- Lets a fitter read the zero of a positioner's swivel axis to 0.2 degrees, by eye.
- Sits on the rim of a steel disc, 460 mm across and 15 mm thick, which turns with the axis.
- Datum: the middle of the rim's height, at the scale's centre line.
- Two M3 threads in the rim, 4.7 degrees to each side, for button heads 5.7 mm across.
- A fixed drum of the same diameter starts 9.5 mm below the datum. Its upper edge has five lines, 0.8 degrees apart, to read against.
- No load beyond a wiping rag. Spatter, dust and brushing off.
- 120 a year.

To read 0.2 degrees against lines 0.8 degrees apart, the scale needs lines at 1 degree: each pair then differs by 0.2. Five lines match the five on the drum. On this rim they stand 4 mm apart, easy to tell with the eye.

The strip is 1 mm stainless 304, which stays legible without paint where spatter is brushed off. One laser job engraves the lines and cuts the outline and holes, and the strip is then rolled to the 230 mm radius of the rim.

It is 12 mm high on a 15 mm rim, so it stays clear of both edges. It spans 12 degrees, about 48 mm, which leaves room for two 3.4 mm holes outside the lines. The lines are 6 mm long and start at the lower edge, next to the drum. They are 0.15 mm wide, because a wide line would blur the reading.

The model, in CadQuery:

```python
"""Zero scale. The origin lies on the disc's axis, at the middle of the rim's height; x runs out through the scale's centre line, and z points away from the drum."""

import cadquery as cq

CLEARANCE = {3: 3.4, 5: 5.5, 6: 6.6, 8: 9, 10: 11, 12: 13.5, 16: 18, 20: 22}
DRUM_D = 460
ENGRAVE_W = 0.3
ENGRAVE_DEPTH = 0.3
SCALE_ANGLE, SCALE_SPAN, SCALE_H, SCALE_T = -59.5, 12, 12, 1
SCALE_SCREW_ANGLE = 4.7
SCALE_TICKS = 5
SCALE_TICK_L = 6
SCALE_SCREWS = [SCALE_ANGLE + way * SCALE_SCREW_ANGLE for way in (-1, 1)]


def scale_ticks(step=1):
    return [step * (k - (SCALE_TICKS - 1) / 2) for k in range(SCALE_TICKS)]


r = DRUM_D / 2
scale = (
    cq.Workplane("XZ")
    .moveTo(r + SCALE_T / 2, 0)
    .rect(SCALE_T, SCALE_H)
    .revolve(SCALE_SPAN, (0, 0, 0), (0, 1, 0))
    .rotate((0, 0, 0), (0, 0, 1), -SCALE_SPAN / 2)
)

screw_hole = (
    cq.Workplane("YZ", origin=(r - 2 * SCALE_T, 0, 0))
    .circle(CLEARANCE[3] / 2)
    .extrude(4 * SCALE_T)
)
for a in SCALE_SCREWS:
    scale = scale.cut(screw_hole.rotate((0, 0, 0), (0, 0, 1), a - SCALE_ANGLE))

tick = (
    cq.Workplane("XY", origin=(r + SCALE_T, 0, -SCALE_H / 2))
    .rect(2 * ENGRAVE_DEPTH, ENGRAVE_W / 2)
    .extrude(SCALE_TICK_L)
)
for a in scale_ticks():
    scale = scale.cut(tick.rotate((0, 0, 0), (0, 0, 1), a))

result = scale
```
